A silicone glove covers the gears of a prosthetic hand, and it must not get into the teeth. Design a guard for the palm side (+y). It carries no drive load, only the glove's light pressure.

Positions are x, y on the chassis, whose top face is z = 18:

- Grip gear: centre (55.9, 5.9), 37 mm across, z 23.7 to 28.7. The 9 mm head of its pin rises to 29.8.
- Toothed sector: centre (79, -8), tip radius 20.7 mm, z 18.2 to 23.2. The finger piece moves over it, leaving room to z = 25 and radius 24.2.
- A thumb lever swings through at z 18.2 to 22.2, between 68° and 130° seen from the gear's centre.
- A bearing bridge, 15 mm round, covers the gear's rim from 168° on. Its foot, up to z = 21, begins at 157°, and the screw on it rises to z = 23.5.
- M2.5 threads in the chassis: (69.2, 24.9) and (37.6, 20.2).

Fifty hands a year.

Two gears at different heights, with a lever passing underneath, call for a stepped, thin shell with windows. Powder printing makes that in one piece of PA12 without a tool, and nylon does no harm if it ever touches a tooth.

The shell follows both gears in 1.2 mm walls, 0.5 mm outside the grip gear's teeth and 0.3 mm outside the sector's. Above each gear a narrow roof reaches inward, past the tips by 3 mm on the grip gear and 3.2 mm on the sector, so the glove cannot fold over the edge into the mesh. The middle stays open, which leaves the gear's pin free.

Over the sector the roof ends at z = 24.7, just under the moving finger piece. Below z = 23.5 the wall is cut away where the thumb lever swings. The guard leaves the side away from the palm open. A guard that stops at 153°, short of the bridge's foot, leaves 5 mm of the grip gear's teeth bare before the bridge covers them, and the glove can be pressed in there. So above z = 21.5 the wall and roof go on to 165°; that clears the bridge's foot by 0.5 mm, the head of the screw on it by 0.6 mm and the bridge's body by about 1 mm.

Two feet, 7.6 mm round and 2.5 mm thick, take the screws.

CAD program (FreeCAD, mm):

```python
"""Gear guard."""

import math
import FreeCAD as App
import Part
from FreeCAD import Vector


def slab(points, low, high):
    """Extrudes an outline through corners (x, y) between two heights."""
    corners = [Vector(x, y, low) for x, y in points]
    face = Part.Face(Part.makePolygon(corners + corners[:1]))
    return face.extrude(Vector(0, 0, high - low))


def polar(radius, angle):
    return radius * math.cos(math.radians(angle)), radius * math.sin(math.radians(angle))


def beside(point, radius, angle):
    return tuple(a + b for a, b in zip(point, polar(radius, angle)))


def rods(d, low, high, spots=((0, 0),)):
    """Round bosses between two heights."""
    return [Part.makeCylinder(d / 2, high - low, Vector(x, y, low)) for x, y in spots]


CLEAR = {1.6: 1.7, 2: 2.4, 2.5: 2.9, 3: 3.4, 4: 4.5, 5: 5.5}
WRIST_MODULE = 0.5
GEAR_W = 5
GRIP_GEAR = 72
IDLER_TEETH = 14
SECTOR_TEETH = 40
SECTOR_MODULE = 1
SHIFT = 0.3
FINGER_AT = (79, -8)
MESH_WAY = 149
GEAR_AT = beside(FINGER_AT, SECTOR_MODULE * (SECTOR_TEETH + IDLER_TEETH) / 2, MESH_WAY)
CHASSIS_Z = (12, 18)
IDLER_W = GEAR_W + 0.6
UPPER_Z = CHASSIS_Z[1] + 0.2
IDLER_Z = CHASSIS_Z[1] + 0.1
INDEX_Z = UPPER_Z + GEAR_W
GRIP_GEAR_Z = IDLER_Z + IDLER_W
BRIDGE_FOOT = 3
GUARD_SCREWS, GUARD_FOOT, GUARD_T = [beside(GEAR_AT, 23.2, a) for a in (55, 142)], 2.5, 1.2
SECTOR_TIP = SECTOR_MODULE * (SECTOR_TEETH / 2 + 1 - SHIFT)
IDLER_TOP = GRIP_GEAR_Z + GEAR_W

gear, sector, low = WRIST_MODULE * (GRIP_GEAR / 2 + 1) + 0.5, SECTOR_TIP + 0.3, CHASSIS_Z[1]
covers = ((GEAR_AT, gear, IDLER_TOP + 0.4), (FINGER_AT, sector, INDEX_Z + 0.3))

bosses = []
for centre, r, top in covers:
    bosses += rods(2 * (r + GUARD_T), low, top + GUARD_T, [centre])
bosses += rods(7.6, low, low + GUARD_FOOT, GUARD_SCREWS)
guard = bosses[0].multiFuse(bosses[1:]).removeSplitter()

cuts = []
for centre, r, top in covers:
    cuts += rods(2 * r, low, top, [centre])
    cuts += rods(2 * (r - 3.5), low, IDLER_TOP + 2, [centre])
cuts.append(slab([GEAR_AT, *(beside(GEAR_AT, 40, a) for a in (165, 250)), *(beside(FINGER_AT, 40, a) for a in (270, 0, 79)), FINGER_AT], low, IDLER_TOP + 2))
cuts.append(slab([GEAR_AT, *(beside(GEAR_AT, 30, a) for a in (68, 100, 130))], low, INDEX_Z + 0.3))  # way for the thumb lever
cuts.append(slab([GEAR_AT, *(beside(GEAR_AT, 30, a) for a in (153, 170))], low, low + BRIDGE_FOOT + 0.5))  # room for the bridge's foot
cuts += rods(CLEAR[2.5], low, low + GUARD_FOOT, GUARD_SCREWS)
for tool in cuts:
    guard = guard.cut(tool)

result = guard.removeSplitter()
Part.show(result)
```
